This part joins a small outrunner motor, its shaft bearings and the base of a shaker. Datum: shaft axis and the underside of the base's 3 mm web, up positive.

- Web: 20.0 mm bore; three M3 countersunk screws, 6 mm long, come down through it on a 28.5 mm circle.
- Bearings: two, 6 × 13 × 5 mm, lower faces at 0 and −10.2. A spring between them pushes the outer rings apart with 20 N.
- Stator: 17.0 mm bore, from −10.2 to −5.2; windings reach −3.7.
- Turning parts: a counterweight outside 21 mm diameter from +3.5 up, a shaft flange at +5.5, and a rotor hub 11 mm across up to −11.4, with an 8.2 mm neck above it.

At 3,000 rpm the bearings see about 85 N above and 65 N below, in opposite directions and turning with the shaft. Motor torque peaks at 0.12 N m. Yearly need: 400.

Both bearings and the stator have to share one axis, so I turn everything on one piece of stainless 303. One through seat of 13.02 mm takes both bearings from above, bonded with 0.02 mm of gap. A lip with an 11 mm bore stops the lower outer ring and lets the 8.2 mm rotor neck through.

Outside, a 19.96 mm spigot centres the mount in the web and ends at +5, level with the upper bearing. It stays 0.5 mm inside the counterweight. Below, a 16.96 mm tube carries the stator against a 19 mm shoulder. The tube's wall is still 2 mm, and it ends at −11, 0.4 mm above the rotor hub.

The flange is 35 mm across and 3 mm thick. That gives the M3 screws six turns of thread in steel and leaves 0.7 mm above the windings.

CAD program (CadQuery, mm):

```python
"""Motor mount. The underside of the base's web, zero in the brief, lies at z = 23 here; up is positive in both."""

import cadquery as cq

LEAD_IN = 0.3
B686 = (6, 13, 5, 8.2)
BOND_GAP = 0.02                              # outer rings in metal seats are set in retaining compound
SHAFT_SEAT = B686[1] + BOND_GAP
CEILING = 23
MOUNT_D, MOUNT_T, MOUNT_PCD, SPIGOT_D, TUBE_D = 35, 3, 28.5, 20, 17
TUBE_Z, TUBE_TOP, LIP_D, SEAT_PLAY = 12, 28, 11, 0.04
LOWER_BEARING_Z = 12.8
STATOR_Z = 12.8
STATOR_H = 5
STATOR_SHOULDER = 19


def section(points):
    """The half section of a turned piece, from (radius, z) corners."""
    return cq.Workplane("XZ").polyline(points).close()


seat, tube, spigot, c = SHAFT_SEAT / 2, (TUBE_D - SEAT_PLAY) / 2, (SPIGOT_D - SEAT_PLAY) / 2, LEAD_IN
flange_z, stator_top = CEILING - MOUNT_T, STATOR_Z + STATOR_H
mount = section([(LIP_D / 2, TUBE_Z), (tube - c, TUBE_Z), (tube, TUBE_Z + c), (tube, stator_top), (STATOR_SHOULDER / 2, stator_top),
                 (STATOR_SHOULDER / 2, flange_z), (MOUNT_D / 2, flange_z), (MOUNT_D / 2, CEILING), (spigot, CEILING),
                 (spigot, TUBE_TOP - c), (spigot - c, TUBE_TOP), (seat + c, TUBE_TOP), (seat, TUBE_TOP - c),
                 (seat, LOWER_BEARING_Z), (LIP_D / 2, LOWER_BEARING_Z)]).revolve(360, (0, 0, 0), (0, 1, 0))
screw_holes = (
    cq.Workplane("XY", origin=(0, 0, flange_z))
    .polarArray(MOUNT_PCD / 2, 0, 360, 3)
    .circle(3 / 2)
    .extrude(MOUNT_T)
)

result = mount.cut(screw_holes)
```
